- What it does: closes the lower end of a pressure tube, carries the sealant cartridge inside, and lets the cartridge's outlet through without losing air. Heights are from the tube's lower end, up positive.
- Tube: 55 mm outside; plain 52.4 mm bore from 0.6 to 3 mm, M52 x 1 internal thread from 3 to 13 mm.
- Cartridge: its shoulder is a 90 degree cone whose point would lie at -11 mm.
- Outlet: a 22 mm cylinder from -6.5 to -19 mm, tapering below that. It is pushed through from above at each cartridge change.
- Pressure: 7 bar inside, which pushes the nose off with 1.5 kN.
- Room: a bracket passes 32 mm from the axis.
- The operator watches the needle below.
- 300 a year.

Two joints have to hold air, one fixed and one that slides at each cartridge change. Both get an O-ring, squeezed by a fifth.

The fixed ring, 1.5 mm thick, lies in a 50 mm groove below the thread, facing the tube's 52.4 mm bore. The sliding ring, 2 mm thick, lies inside at -11 mm, in a 25.2 mm groove round the 22 mm outlet. The hole itself is 22.2 mm, so the outlet is guided with 0.1 mm a side.

Inside, a 90 degree cone from 46 down to 22.2 mm carries the cartridge's shoulder over most of its width. A 55 mm flange stops against the tube's end, so the thread always draws up to the same height.

The outside narrows from 55 to 27 mm over the lowest 16 mm, which opens the view of the needle. The part is turned from 6061 bar, since every surface is round, and anodised against wear from the moving outlet.

CAD program (OpenSCAD, mm):

```openscad
// Barrel nose. Its inner cone carries the cartridge's shoulder; one O-ring seals it in the barrel, and one on the outlet.

$fn = 96;

BARREL_D = 55;
NOSE_THREAD = [52, 1, 13];
THREAD_DEEP = 0.7;
NOSE_L = 19;
NOSE_TIP = 27;
NOSE_BORE = 22.2;
NOSE_SPIGOT = 12;
NOSE_MOUTH = 46;
// O-ring: bore, cord; its room: diameter, width; squeezed by a fifth
NOSE_RING = [50, 1.5];
NOSE_GLAND = [52.4, 2.5];
OUTLET_GLAND = [25.2, 2.65];
OUTLET_RING_Z = -11;

NOSE_SEAT = NOSE_SPIGOT - (NOSE_MOUTH - NOSE_BORE) / 2;

r = NOSE_THREAD[0] / 2;
root = NOSE_RING[0] / 2;
w = NOSE_GLAND[1];

module nose() {
    difference() {
        rotate_extrude()
            polygon([
                [NOSE_BORE / 2, -NOSE_L],
                [NOSE_TIP / 2, -NOSE_L],
                [BARREL_D / 2, -3],
                [BARREL_D / 2, 0],
                [root, 0],
                [root, w],
                [r, w],
                [r, NOSE_SPIGOT - THREAD_DEEP],
                [r - THREAD_DEEP, NOSE_SPIGOT],
                [NOSE_MOUTH / 2, NOSE_SPIGOT],
                [NOSE_BORE / 2, NOSE_SEAT]
            ]);
        translate([0, 0, OUTLET_RING_Z])
            cylinder(d = OUTLET_GLAND[0], h = OUTLET_GLAND[1], center = true);
    }
}

nose();
```
